- Level member between the front and rear posts of a machine frame. One design serves three heights on both sides; 12 a year.
- Datum: front post's face, at the member's mid-height. The rear post's face is 700 mm away. Posts are 90 × 90 mm.
- Corner brackets, 43 mm wide, sit under its ends, on top of them or both, with M8 screws 30 and 67.5 mm from each post, on the centre line.
- At the top position, two 90 × 90 mm beams butt against the inner face, centred at 185 and 405 mm. Their M8 screws are at 72.5, 110, 480 and 517.5 mm, 22.5 mm above and below mid-height.
- A cover plate uses the same two levels outside.
- Load: 1,200 N down, shared by the beams, motion included.
- The installer will add devices at places not yet known.
- Oily workshop air.

The screws sit on two levels 45 mm apart on both faces, and more will follow at unknown places. A T-slot section answers all of that without a drilled hole. I take 45 × 90 mm profile in 6063-T6 and stand it on edge. Each tall face then has two slots, 22.5 mm from mid-height, and the top and bottom have one each on the centre line for the corner brackets. A 45 × 45 mm bar has only one slot a side, so it could not take the beams' brackets. On edge, the 90 mm depth also works against the 1,200 N.

The bar is sawn to 700 mm and left plain. Its ends need no threads, because the brackets carry them. With no holes it has no hand, so one part fits all six places. The anodised surface stands the oily air.

The model, in CadQuery:

```python
"""Side rail, drawn standing on end: z runs from the front post's face to the rear post's, and the 90 mm height lies along y, with mid-height at 0."""

import cadquery as cq

TAP_DRILL = {3: 2.5, 4: 3.3, 5: 4.2, 6: 5, 8: 6.8, 12: 10.2}
GRID, SLOT, LIP, SLOT_ROOM, SLOT_DEPTH, PROFILE_WALL, PROFILE_CORNER = 45, 10.2, 4.5, 20.2, 14, 2.5, 3
HALF, POST = GRID / 2, 2 * GRID
DEPTH = 880
SPAN_Y = DEPTH - 2 * POST

nx = 1
ny = 2
length = SPAN_Y

w, h, room = nx * HALF, ny * HALF, SLOT_ROOM / 2
ys = [-HALF, HALF]
flank = [(SLOT / 2 + 1, 1), (SLOT / 2 + 1, 0), (SLOT / 2, -1), (SLOT / 2, -LIP), (room, -LIP), (room, -10.2), (6.3, -SLOT_DEPTH)]
void = HALF - room - 2 * PROFILE_WALL
side = [(7.2, -14), (11.3, -9.9), (19.5, -9.9), (19.5, 9.9), (11.3, 9.9), (7.2, 14)]

bar = (
    cq.Workplane("XY")
    .rect(2 * w, 2 * h)
    .extrude(length)
    .edges("|Z")
    .fillet(PROFILE_CORNER)
    .faces(">Z")
    .workplane(origin=(0, 0, length))
    .rarray(2 * (w - PROFILE_WALL) - void, 2 * (h - PROFILE_WALL) - void, 2, 2)
    .rect(void, void)
    .cutThruAll()
    .pushPoints([(0, y) for y in ys])
    .circle(TAP_DRILL[12] / 2)
    .cutThruAll()
    .polyline(side + [(-x, y) for x, y in side[::-1]])
    .close()
    .cutThruAll()
)

# The T-slots: one in each end of the section, two in each long side
slot = cq.Workplane("XY").polyline([(-x, y) for x, y in flank] + flank[::-1]).close().extrude(length)
for s in (-1, 1):
    bar = bar.cut(slot.rotate((0, 0, 0), (0, 0, 1), 90 - 90 * s).translate((0, s * h, 0)))
    for y in ys:
        bar = bar.cut(slot.rotate((0, 0, 0), (0, 0, 1), -90 * s).translate((s * w, y, 0)))

result = bar
```
